A drone's battery slides out rearward, and this piece closes the hull behind it and serves as the pack's end cap. Positions are from the craft's centre, y rearward, z up from the hull's seam.

- Pack: 76 mm wide, top at z = 49.2, rear end at y = 115. The cover stays on it for good.
- Pack's tray: 79 mm wide, rear end at y = 150, floor's top at z = 0.2. Pack and cover slide along it.
- Opening in the upper hull: 101.6 mm wide at the seam, sides leaning in 1.9°, front edge at y = 75.6.
- The lower hull's rim lies at z = 0 and must not be rubbed.
- A latch hook, 20 mm wide, stands behind the cover at y = 162.6 and reaches z = 3.4. It holds pack and cover: 70 N in a hard landing.
- Screw heads under the cover's path: two, 5.7 mm across, at x = ±47, y = 81.4 reach z = 0.65; the latch's two, 5.5 mm across, at x = ±7, y = 122.6 reach z = 2.6.
- Outdoors, sun and light rain; 500 a year.

The latch pulls on this cover, so it has to pass 70 N into the pack as well as look after the weather. I mould it in ASA, which stands sunlight, with a 1.7 mm wall. The sloping back differs: it is 1.3 mm at its thinnest, between z = 39 and 52, and grows to 2.8 mm at the top edge. Above z = 52 the front and sides lean in more and grow to 2.2 mm.

The rim starts at z = 0.8, clear of the lower hull, and is 100 mm wide. The sides follow the opening's 1.9° lean, which is also the draft the tool needs. The back slopes from y = 162 at the rim to 97 at the top, z = 64.

The hook overlaps the rear wall by 2.6 mm. Two ribs inside back that wall and end against the pack. They stand at x = ±9, behind the hook. At ±13, 3 mm outside the hook's ends, the wall would have to carry half the pull across to each: 35 N × 3 mm = 105 N mm. If its lowest 5 mm took that, the stress would be 105 / (5 × 1.7² / 6) = 44 MPa, about where ASA yields, which leaves no margin. At ±9 the pull bends only the 2.2 mm of wall below the ribs, which start at z = 3: at most 35 N × 2.2 mm = 77 N mm at each. If 5 mm of the wall's width take that, the stress is 77 / (5 × 1.7² / 6) = 32 MPa, a margin of 1.4. The ribs pass 0.4 mm above the latch's screw heads. They also press the hook down by 0.4 mm as they slide over it; the rear rim, which follows, presses it down by 2.6 mm. Three more come down onto the pack's top, and all five are bonded to it. An arch in the front wall, about 86 mm wide, lets pack and tray through. Walls meet in 1 mm coves and the ribs' roots have 0.5 mm.

CAD program (CadQuery, mm):

```python
"""Rear cover. The raised block behind the canopy is the battery's end cap."""

import math
import cadquery as cq

COVE, RIB_COVE = 1, 0.5  # radii where moulded walls meet, and at the roots of ribs
SHUT_OFF = 3.5  # lean of a window's edge where cavity and core shut on each other
SEAM_Z = 350
WALL = 1.7
COVER_ROWS = [(0.8, 50, 76, 162), (22, 49.3, 76.7, 157), (39, 48.7, 77.3, 141), (52, 48.2, 77.8, 120), (64, 44, 82, 97)]  # height, half width, front, rear
PLATE_T = 2
UPPER_PLATE_Z = 347
BATTERY, BATTERY_FRONT = (76, 170, 49), -55
TRAY_T = 1.2
TRAY_Z = UPPER_PLATE_Z + PLATE_T
TRAY_HALF = BATTERY[0] / 2 + 0.3 + TRAY_T
BATTERY_TOP = TRAY_Z + TRAY_T + BATTERY[2] - SEAM_Z


def pad(y, height, width, length, draft):
    """An upright pocket, width x length at its foot; it narrows upward by the draft."""
    return cq.Workplane("XY").center(0, y).rect(width, length).extrude(height, taper=draft)


def rib(x, y, z0, z1, width, length, draft=0.5):
    """An upright rib, width x length at z0; it widens toward z1 by the draft."""
    growth = 2 * (z1 - z0) * math.tan(math.radians(draft))
    return (
        cq.Workplane("XY", origin=(x, y, z0))
        .rect(width, length)
        .workplane(offset=z1 - z0)
        .rect(width + growth, length + growth)
        .loft()
    )


def cover_form(inset):
    sections = []
    for k, (z, half, front, rear) in enumerate(COVER_ROWS):
        rear -= inset * (1 + 0.22 * min(k, 3))
        z -= inset * (z == COVER_ROWS[-1][0])
        section = cq.Sketch().rect(2 * (half - inset), rear - front - inset).vertices().fillet(6.5 - inset)
        sections.append(section.moved(cq.Location(cq.Vector(0, (front + inset + rear) / 2, z))))
    return cq.Workplane("XY").placeSketch(*sections).loft(ruled=True)


def cover_arch():
    """Room in the cover's front for the battery, its tray and the screw heads that it slides over"""
    low, half, front, _ = COVER_ROWS[0]
    window = pad(front + 2, BATTERY_TOP + 0.3, 2 * TRAY_HALF + 7, 12, SHUT_OFF)
    return window.union(pad(front + 4, low + 2, 2 * half + 6, 14, 3))


def cover_room():
    """Inside the cover, less the ribs that are bonded on the pack, bear on its end and back the wall where the latch hooks on."""
    top, end = BATTERY_TOP, BATTERY_FRONT + BATTERY[1]
    ribs = [rib(x, end - 20, top, 70, 1.2, 50) for x in (-26, 0, 26)]
    ribs += [rib(x, end + 25.5, 3, 70, 0.9, 50) for x in (-9, 9)]  # behind the hook, which ends at 10
    room = cover_form(WALL).faces(">Z").edges().fillet(COVE)
    for r in ribs:
        room = room.cut(r)

    def is_flank(f):
        return f.BoundingBox().xlen < 1 and abs(f.Center().x) < 30

    def is_root(e):
        tangent = e.tangentAt(0.5)
        return e.Center().z > 60 or min(abs(tangent.y), abs(tangent.z)) > 0.05

    return room.faces().filter(is_flank).edges().filter(is_root).fillet(RIB_COVE)


skin, room, arch = cover_form(0), cover_room(), cover_arch()
result = skin.cut(room).cut(arch)
```
